The roof over a clean bench's working space, which houses lamp and controls. Datum: mid-width, the soffit, and the front face of the clean-air wall behind.

- Welds to that wall and to two side cheeks, whose inner faces are 1197.6 mm apart.
- Lamp cover: 840 x 330 mm, lying on the soffit inside, centred 187.5 forward. Six M4 studs, pressed into the soffit, at 0 and 380 to each side, 157 before and behind its centre.
- Control panel on the front, centred 280 right, 85 up: bezel 234 x 88; keys and digits within 165 x 50; six bosses of 6.2 mm at 0 and ±98, ±34.
- Pane channels: M3 threads 592 to each side, 50 and 320 forward.
- On the wall, 80 up: a cable gland 465 right and a sensor 520 right, up to 32 mm across.
- A removable cover closes the top.
- Takes a 250 N push at its top. 300 a year.

A lamp and controls need a box that is open for wiring and still stiff against a push. One 1.21 mm steel sheet with four bends gives that: front, soffit and back, with a 20 mm lip turned inward along each top edge. The lips stiffen the edges and hold six pressed-in M4 nuts for the cover. Welded cheeks close the ends.

It is 375 mm deep and 144 mm high, which leaves 15 mm above and 41 mm below the bezel.

The lamp window is 800 x 284 mm, so the cover laps it by 20 mm or more on every side. The control opening of 170 x 52 mm passes keys and digits and stays hidden behind the bezel, whose bosses go through 7.2 mm holes.

Two 36 mm holes in the back let gland and sensor tighten directly on the air-tight wall and not on this second sheet. Everything is laser cut flat before bending.

CAD program (CadQuery, mm):

```python
"""Canopy. Origin: mid-width, 600 in front of the clean-air wall's face and 1435 below the soffit; y runs back, z up."""

import cadquery as cq

T = 1.21
LIP = 20
WIDTH = 1200
SIDE, HOOD_W = WIDTH / 2, WIDTH - 2 * T
FASCIA_Y = 225
WALL_Y = 600
SOFFIT_Z = 1435
ROOF_Z = 1579
FOAM_W = 16
SCREW_IN = LIP - FOAM_W / 2
CANOPY_Y = (FASCIA_Y + WALL_Y) / 2
PANE_X = SIDE - 8
HEAD_Y = FASCIA_Y + 5
HEAD_L = WALL_Y - HEAD_Y
CHANNEL_SCREW_IN = 50
LAMP_WINDOW, COVER = (800, 284), (840, 330)
PANEL_X, PANEL_Z = 280, 1520
BOSSES = [(x, y) for x in (-98, 0, 98) for y in (-34, 34)]
CLINCH_HOLE = {3: 4.2, 4: 5.4, 6: 8.7}

DEPTH, HEIGHT = WALL_Y - FASCIA_Y, ROOF_Z - SOFFIT_Z
CENTRE = (0, CANOPY_Y, (SOFFIT_Z + ROOF_Z) / 2)
PANEL_AT = (PANEL_X, FASCIA_Y, PANEL_Z)
COVER_AT = (0, CANOPY_Y, SOFFIT_Z)
COVER_HOLES = [(x, s * (COVER[1] / 2 - 8)) for x in (-380, 0, 380) for s in (-1, 1)]
HEAD_AT = (0, WALL_Y - HEAD_L / 2, SOFFIT_Z)
HEAD_HOLES = [(x, s * (HEAD_L / 2 - CHANNEL_SCREW_IN)) for x in (-PANE_X, PANE_X) for s in (-1, 1)]
LID_SCREWS = [(x, y) for y in (FASCIA_Y + SCREW_IN, WALL_Y - SCREW_IN) for x in (-540, 0, 540)]
WALL_GLAND = (465, 1515)
SENSOR_AT = (520, 1515)


def drills(plane, origin, points, d):
    return cq.Workplane(plane, origin=origin).pushPoints(points).circle(d / 2).extrude(4, both=True)


# folded sheet, open between the two top lips
inside = (
    cq.Workplane("XY", origin=CENTRE)
    .box(HOOD_W, DEPTH - 2 * T, HEIGHT - 2 * T)
    .edges("|X")
    .fillet(T)
)
opening = cq.Workplane("XY", origin=(0, CANOPY_Y, ROOF_Z)).box(HOOD_W, DEPTH - 2 * LIP, 4 * T)
canopy = (
    cq.Workplane("XY", origin=CENTRE)
    .box(HOOD_W, DEPTH, HEIGHT)
    .edges("|X")
    .fillet(2 * T)
    .cut(inside)
    .cut(opening)
)

# lamp window and control panel
lamp_window = cq.Workplane("XY", origin=COVER_AT).rect(*LAMP_WINDOW).extrude(T).edges("|Z").fillet(5)
panel_window = cq.Workplane("XZ", origin=PANEL_AT).rect(170, 52).extrude(-T).edges("|Y").fillet(3)
canopy = canopy.cut(lamp_window).cut(panel_window)

# round holes
canopy = (
    canopy
    .cut(drills("XZ", PANEL_AT, BOSSES, 7.2))
    .cut(drills("XZ", (0, WALL_Y, 0), [WALL_GLAND, SENSOR_AT], 36))
    .cut(drills("XY", COVER_AT, COVER_HOLES, 4))
    .cut(drills("XY", HEAD_AT, HEAD_HOLES, CLINCH_HOLE[3]))
    .cut(drills("XY", (0, 0, ROOF_Z), LID_SCREWS, CLINCH_HOLE[4]))
)

result = canopy
```
